The supply cable of a charger rises inside its hollow steel post and has to be anchored there, so that its weight and a fitter's pull don't reach the gland above. This part carries the cable's clamp. x counts from the post's middle, y back from its front plane.

- The post is 181 mm wide inside, with 2 mm steel sides, and open to the back between two lips, 135 mm apart.
- The cable is 26 mm across, with its axis at x 30, y 92.5 mm.
- The clamp is a bought saddle with two M5 screws 46 mm apart, either side of the cable. It sits on a face at y 81 and is screwed on from the back, after the cable is in.
- Nothing can be held behind the screws.
- Allow 100 N along the cable.
- One a charger, 2,000 a year; damp air.

The clamp needs a flat face across the post, so the part is a bar from side to side, welded at both ends. I cut it from 2 mm S235, the post's own kind of sheet, 181 mm long to meet both sides. The lips leave only 135 mm, so it slides in from the post's lower end, before the post is welded to its base plate.

One fold makes it an angle: a face 31 mm high, and a 15 mm flange turned forward, away from the cable. The flange keeps the face from bowing when the screws draw the saddle down.

Two 6.4 mm holes at x 7 and 53 take press-in M5 nuts, which a fitter can use from the open back alone.

A pull of 100 N works along the face's height. In the middle of the span it gives 100 x 181 / 4 = 4,500 Nmm, and the face alone has 2 x 31² / 6 = 320 mm³: 14 MPa. The pull also twists the bar, as the cable's axis lies 11.5 mm behind the face and 12.5 mm from the middle of the fold: 100 x 12.5 = 1,250 Nmm. The nearer end takes two thirds of it, 830 Nmm, and the section has 2² x (31 + 13) / 3 = 59 mm³ against twist: 14 MPa of shear. Together that is √(14² + 3 x 14²) = 28 MPa, far below the 235 MPa at which S235 yields. Laser cutting and one fold need no special tool. Bare S235 would rust in the damp air, so the bar is painted with the post once it is welded in.

The model, in OpenSCAD:

```openscad
// Saddle rail. x counts from the post's middle, as in the brief; here y runs up from the line of the screws,
// and z forward from the face that the saddle sits on, which is the brief's y 81.

$fn = 96;

STOUT = 2;
POST_W = 185;
SADDLE_AT = 30;
SADDLE_PITCH = 46;
CLINCH_HOLE = 6.4;

RAIL_Y = 15;  // the base's free edge and the lip's middle line, either side of the axis
RAIL_H = 15;
eps = 0.1;

function arc(centre, r, from, to, steps = $fn / 4) =
    [for (i = [0:steps])
        let (a = from + (to - from) * i / steps)
        centre + r * [cos(a), sin(a)]];

// The section of the folded strip; the inside radius is one thickness.
module bent(t) {
    outside = RAIL_Y + t / 2;
    centre = [outside - 2 * t, 2 * t];
    polygon(concat(
        [[-RAIL_Y, 0]],
        arc(centre, 2 * t, -90, 0),
        [[outside, RAIL_H], [outside - t, RAIL_H]],
        arc(centre, t, 0, -90),
        [[-RAIL_Y, t]]
    ));
}

module rail() {
    difference() {
        rotate([90, 0, 90])
            linear_extrude(height = POST_W - 2 * STOUT, center = true)
                bent(STOUT);
        for (side = [-1, 1])
            translate([SADDLE_AT + side * SADDLE_PITCH / 2, 0, -eps])
                cylinder(d = CLINCH_HOLE, h = STOUT + 2 * eps);
    }
}

rail();
```
